A machine stand has a 4 mm sheet deck with skirts bent down round it. This part lies across the stand under the deck, keeps it flat and passes load to the levelling feet. Datum: the middle of the part, on the deck's underside.

- The skirts' inner faces are 722 mm apart, and their lower edges hang 141 mm below the deck's underside. They should hide the part and the 12 mm foot plates beneath it.
- Foot plates, 44 mm square, sit under it 320 mm to each side. An M12 foot stem comes up through each and rises 34 mm beyond it.
- A column presses down with up to 2 kN in all, shared by two points 195 mm to each side. This load comes on a member without feet, which hands it through the deck to the skirts.
- Two of the three in a stand have feet; all three should be the same piece.
- Indoors, damp wiping. 150 a year.

The load is small, but the part has to fill the height between deck and feet, so a hollow section suits it. I take S235 box tube, 60 x 120 x 4 mm, standing on edge. On the member without feet each 1 kN acts 166 mm inside a skirt: 166 Nm on about 42,000 mm³ is 4 MPa.

With the 12 mm plate below, 120 mm of height ends 9 mm above the skirts' edge. The length is 712 mm, which leaves 5 mm at each end for the deck's scatter and for getting it in.

The foot stems need somewhere to go, and the tube is hollow. Two 14 mm holes in the lower wall only, at ±320 mm, let the M12 stems rise inside. The upper wall stays whole under the deck.

The tube is sawn square, drilled in a jig, welded to deck and plates, and powder coated with them. The member without feet gets the same holes, so there is one piece to stock.

The part in CadQuery (millimetres):

```python
"""Cross member. The origin is the middle of the tube, 60 mm below the deck's underside; z points up."""

import cadquery as cq

POST_R = 6
CROSS_W = 60
CROSS_H = 120
CROSS_WALL = 4
CROSS_L = 712
FOOT_X = 320
FOOT_HOLE_D = 14


def bar(w, h, r):
    return cq.Workplane("YZ").rect(w, h).extrude(CROSS_L / 2, both=True).edges("|X").fillet(r)


def box_tube(w, h, wall):
    return bar(w, h, POST_R).cut(bar(w - 2 * wall, h - 2 * wall, POST_R - wall))


foot_holes = (
    cq.Workplane("XY")
    .workplane(offset=-CROSS_H / 2 - 1)
    .pushPoints([(s * FOOT_X, 0) for s in (-1, 1)])
    .circle(FOOT_HOLE_D / 2)
    .extrude(CROSS_WALL + 2)
)

member = box_tube(CROSS_W, CROSS_H, CROSS_WALL).cut(foot_holes)

result = member
```
